Two handle halves, held back to back by magnets, need something to stop them sliding and twisting on each other. Each aluminium half has a blind hole for this part, 3 mm in diameter and 2.2 mm deep from its back, and 70 mm away a matching hole that is countersunk at 90 degrees to a 4 mm mouth and receives the part from the other half. The halves should find each other from 1 mm out of line, close until the backs touch and part with a straight pull; they are washed by hand, and 20,000 pieces are needed a year.

The job is a press fit at one end and a free, self-finding fit at the other. I turn it from 304 stainless, which needs no coating against washing.

The seat is 3.04 mm and knurled, so it bites into the 3 mm hole, and it fills the full 2.2 mm depth. Both its ends are tapered over 0.2 mm.

The nose is 2.9 mm, which leaves 0.1 mm on the diameter for a free pull. It stands out 2 mm, so it stops 0.2 mm short of the other hole's floor and the backs can touch. A 45 degree cone, 0.7 mm long, brings its tip down to 1.5 mm. Against the 4 mm mouth that catches a misalignment of 1.25 mm. Beyond the countersink, 0.8 mm of the straight nose still sits in the straight hole and takes the shear.

The model, in CadQuery:

```python
"""Pin. z = 0 is the plate's back."""

import cadquery as cq

PIN_HOLE = 3
PIN_IN = 2.2
PIN_NOSE, PIN_OUT, PIN_CONE = 2.9, 2, 0.7
PRESS = 0.04  # the seat is turned so much over its hole, then knurled
LEAD_IN = 0.2

nose, seat = PIN_NOSE / 2, (PIN_HOLE + PRESS) / 2  # the seat is knurled
pin = (
    cq.Workplane("XZ")
    .polyline([(0, -PIN_OUT), (nose - PIN_CONE, -PIN_OUT), (nose, PIN_CONE - PIN_OUT), (nose, 0), (seat, LEAD_IN),
               (seat, PIN_IN - LEAD_IN), (seat - LEAD_IN, PIN_IN), (0, PIN_IN)])
    .close()
    .revolve(360, (0, 0, 0), (0, 1, 0))
)

result = pin
```
